The line conductor of a 12 kV fuse cutout needs a landing place, and this part provides it. It carries 200 A from the conductor to the upper contact, outdoors.

Take the M8 bolt in the steel post as datum, with x = 0 on the post's lower face, x up the insulator and z away from it. The contact's foot, 36 mm wide, is clamped against this part by that bolt. The post ends at z = 12. Above it lies a hood with its plate from x = 5 to 7; the way out is a slot in it, 37.5 × 4.5 mm, centred at z = 27.

Outside the hood, a conductor clamp is held by its own M8 bolt, which also takes a cable lug. The clamp is 36 mm wide and 26 mm long, with two guide tabs 12 mm wide and 3 mm thick at its sides. Leave at least 15 mm between hood and clamp for the conductor's end. Yearly need: 20,000.

Plain copper strip, 36 × 2.5 mm, has 90 mm² over its full width and runs at 2.2 A/mm² there. It is as wide as the contact's foot, so the whole foot bears on it. A die pierces, notches and bends it in one pass.

The bar lies flat under the post and reaches 12 mm below the bolt. At z = 28 it turns through the hood's slot, past the post's end, with an inside radius of one thickness. The outer arm is 60 mm long and falls 8° toward the insulator.

The clamp's hole is 43 mm along the arm. That puts the clamp's near edge about 21 mm beyond the hood, enough for the conductor's end. A notch 13 mm wide and 3.5 mm deep on each side takes the clamp's tabs, so the clamp can't turn while its bolt is tightened. Both holes are 8.5 mm. The end corners are rounded to 3 mm.

The part in CadQuery (millimetres):

```python
"""Upper terminal bar.

Here x = 0 is the middle of the strip under the post, 1.25 mm below the post's lower face; z = 0 is the post's bolt.
"""

from math import cos, radians, sin, tan
import cadquery as cq

M8_HOLE = 8.5
FOOT = 12  # what stands beyond a post's bolt
BAR_W, BAR_T, BAR_END = 36, 2.5, 17
UPPER_BAR = (28, 60, -8)  # knee, arm, direction of the arm
TAB_W = 12
TAB_T = 3


def polar(length, angle):
    return cq.Vector(length * cos(radians(angle)), length * sin(radians(angle)))


def clamp_place(knee, arm, angle):
    """On the middle of a bar at its clamp bolt, z toward the bolt's head."""
    return cq.Location((0, 0, knee), (0, -angle, 0)) * cq.Location((arm - BAR_END, 0, 0))


def terminal_bar(start, knee, arm, angle):
    seat = cq.Plane(clamp_place(knee, arm, angle))
    half = BAR_T / 2
    miter = half * tan(radians(90 - angle) / 2)
    end = cq.Vector(0, knee) + polar(arm, angle)
    side = polar(half, angle + 90)

    bar = (
        cq.Workplane("XZ")
        .polyline(
            [
                (-half, start),
                (half, start),
                (half, knee - miter),
                end - side,
                end + side,
                (-half, knee + miter),
            ]
        )
        .close()
        .extrude(BAR_W / 2, both=True)
    )
    # inside and outside of the bend
    bar = bar.edges(cq.NearestToPointSelector((half, 0, knee - miter))).fillet(BAR_T)
    bar = bar.edges(cq.NearestToPointSelector((-half, 0, knee + miter))).fillet(2 * BAR_T)
    # corners of both ends
    bar = bar.faces("<Z or >X").edges("not |Y").fillet(3)

    openings = (
        cq.Sketch()
        .rarray(1, BAR_W, 1, 2)  # notches guide the clamp's tabs
        .rect(TAB_W + 1, 2 * TAB_T + 1)
        .reset()
        .vertices()
        .fillet(1.2)
        .reset()
        .circle(M8_HOLE / 2)  # for the clamp's M8 bolt, which also takes a cable lug
    )
    bar = bar.cut(cq.Workplane(seat).placeSketch(openings).extrude(BAR_T, both=True))

    post_hole = (
        cq.Workplane("YZ", origin=(-BAR_T, 0, 0)).circle(M8_HOLE / 2).extrude(2 * BAR_T)
    )
    return bar.cut(post_hole)


result = terminal_bar(-FOOT, *UPPER_BAR)
```
